- Turns a motor shaft's rotation into a 14 mm piston stroke, at about 1,400 rpm.
- Datum: the shaft's shoulder; distances run outboard.
- Shaft end: 11.97 mm across, with a flat 5 mm from the axis that starts at 15.5.
- Rod bearing: 30 mm bore, 13 wide, centred at 7.0. The rod's eye reaches to 14.5 and sweeps a radius of 38.5.
- A fan hub starts at 26.5. The housing is 46 mm in radius inside.
- A key can reach in from the side at 20.5, square to the flat.
- The same part goes on both shaft ends. Both flats face the same way, yet the cranks must stand 180° apart.
- Load: 270 N at the bearing, so 1.9 N m at the shaft.
- Balance about 150 g that circles with the bearing, and a little of the piston's up-and-down mass.
- 40,000 a year.

The shape is a stack of flat outlines along the shaft, which suits pressing and sintering in steel. Bore and journal are finished afterwards, and the cross hole is drilled.

The journal is 30 mm, set 7 mm off the shaft. Its thin side is 15 - 7 - 6 = 2 mm thick. A 35 mm collar stops the bearing at 13.5 and holds the counterweight 1 mm clear of the rod's eye.

The counterweight is 11 mm thick with a radius of 38. About 1,500 mm² at a mean radius of 21 mm outweighs the eccentric's own offset and leaves some 1,300 g mm. The circling mass needs 150 g x 7 mm = 1,050; the rest offsets part of the piston's.

An M6 set screw bears on the flat. It sits square to the throw, so turning the part end for end about the screw's axis reverses the throw. One part then gives both cranks.

CAD program (CadQuery, mm):

```python
"""Eccentric. X runs outboard from the middle of the motor shaft; the shaft's shoulder is at X = 66.5."""

import math

import cadquery as cq

CYL_X = 73.5
THROW = 7
LEAD_IN = 0.5  # the chamfer widens the bore's mouth by this, on the diameter
KEY_X = 87
ROD_BEARING = (30, 55, 13, 38)  # 6006
END_D = 12
END_X = 66.5
SHAFT_END = 114
BEARING_FIT = 0.006
COLLAR_D, WEIGHT_X, WEIGHT_END, WEIGHT_R, WEIGHT_W, WEIGHT_TOP = 36, 82, 93, 38, 58, -8

collar_r, half_w = COLLAR_D / 2, WEIGHT_W / 2
corner_z = -math.sqrt(WEIGHT_R**2 - half_w**2)
weight = (
    cq.Workplane("YZ", origin=(WEIGHT_X, 0, 0))
    .moveTo(collar_r, THROW)
    .lineTo(collar_r, WEIGHT_TOP)
    .lineTo(half_w, WEIGHT_TOP)
    .lineTo(half_w, corner_z)
    .threePointArc((0, -WEIGHT_R), (-half_w, corner_z))
    .lineTo(-half_w, WEIGHT_TOP)
    .lineTo(-collar_r, WEIGHT_TOP)
    .lineTo(-collar_r, THROW)
    .threePointArc((0, THROW + collar_r), (collar_r, THROW))
    .close()
    .extrude(WEIGHT_END - WEIGHT_X)
    .edges("|X")
    .filter(lambda e: e.Center().z < 0)
    .fillet(2.5)
)

journal, collar = (ROD_BEARING[0] + BEARING_FIT) / 2, CYL_X + ROD_BEARING[2] / 2
throw = (
    cq.Workplane("XZ", origin=(0, 0, THROW))
    .polyline([
        (END_X, 0),
        (END_X, journal - 0.4),
        (END_X + 0.4, journal),
        (collar, journal),
        (collar, COLLAR_D / 2 - 0.5),
        (WEIGHT_X, COLLAR_D / 2 - 0.5),
        (WEIGHT_X, 0),
    ])
    .close()
    .revolve(360, (0, 0, 0), (1, 0, 0))
)

bore = cq.Workplane("YZ").circle(END_D / 2).extrude(SHAFT_END)
screw_hole = cq.Workplane("XZ", origin=(KEY_X, 0, 0)).circle(6 / 2).extrude(-COLLAR_D)  # M6

eccentric = (
    weight.union(throw)
    .cut(bore)
    .faces("<X")
    .edges(cq.selectors.RadiusNthSelector(0))
    .chamfer(LEAD_IN / 2)
    .cut(screw_hole)
)

result = eccentric
```
